- Upright axle on which one leg of a walking robot swings, from −32° to 35°.
- It stands between two decks whose facing sides are 22.2 mm apart. Each deck has a blind seat 5.05 mm wide and 1.9 mm deep, with a 3.2 mm hole behind it for an M3 × 10 countersunk screw. 2.9 mm of deck lies between the seat and the outside.
- Six of these also line up the two decks, whose seats may stray by 0.07 mm.
- The leg runs on two greased, flanged bronze bushes, which bear on the pin over 3.0 mm each, centred 1.9 and 20.3 mm above the lower deck. Their bore is made 5.03 mm wide, and closes by about 0.02 mm as they are pressed into the leg.
- Sideways load at the upper bush: about 60 N walking; about 640 N if the lift drive stalls with the leg raised, of which 510 N reaches the upper deck.
- Indoors; must not rust in its bushes. 120 a year.

The two seats and the gap add up to 22.2 + 2 × 1.9 = 26.0 mm. At that length the pin stands on both floors, and each screw pulls its deck down onto it.

Its diameter serves two fits. At 4.97 mm it has about 0.04 mm of play in the bushes once they are pressed in. In the deck seats it floats by 0.08 mm, just more than they may stray, so six pins still go in together.

It is turned from stainless 303, which resists rust and taps easily, then ground for the bushes. A 2.5 mm hole goes right through, and M3 threads enter 9 mm from each end; the screws use about 7.

The threaded part near the upper deck is the weak section. The 510 N acts 2.85 mm from the bush's centre: 510 × 2.85 / 10.5 mm³ = 138 MPa, in the rare stalled case. Chamfers of 0.15 mm ease the pin into its seats.

The model, in CadQuery:

```python
"""Hip pin, upright. z = 0 is its lower end, 1.9 mm below the top of the lower deck."""

import cadquery as cq

DECK_GAP = 22.2
HIP_PIN_D, HIP_PIN_EDGE, HIP_PIN_THREAD = 4.97, 0.15, 9
HIP_PILOT_H = 1.9
HIP_PIN_L = DECK_GAP + 2 * HIP_PILOT_H

pin = (
    cq.Workplane("XY")
    .circle(HIP_PIN_D / 2)
    .extrude(HIP_PIN_L)
    .edges("<Z or >Z")
    .chamfer(HIP_PIN_EDGE)
    .faces(">Z")
    .workplane()
    .hole(2.5)
    .faces(">Z")
    .workplane()
    .hole(3, HIP_PIN_THREAD)
    .faces("<Z")
    .workplane()
    .hole(3, HIP_PIN_THREAD)
)

result = pin
```
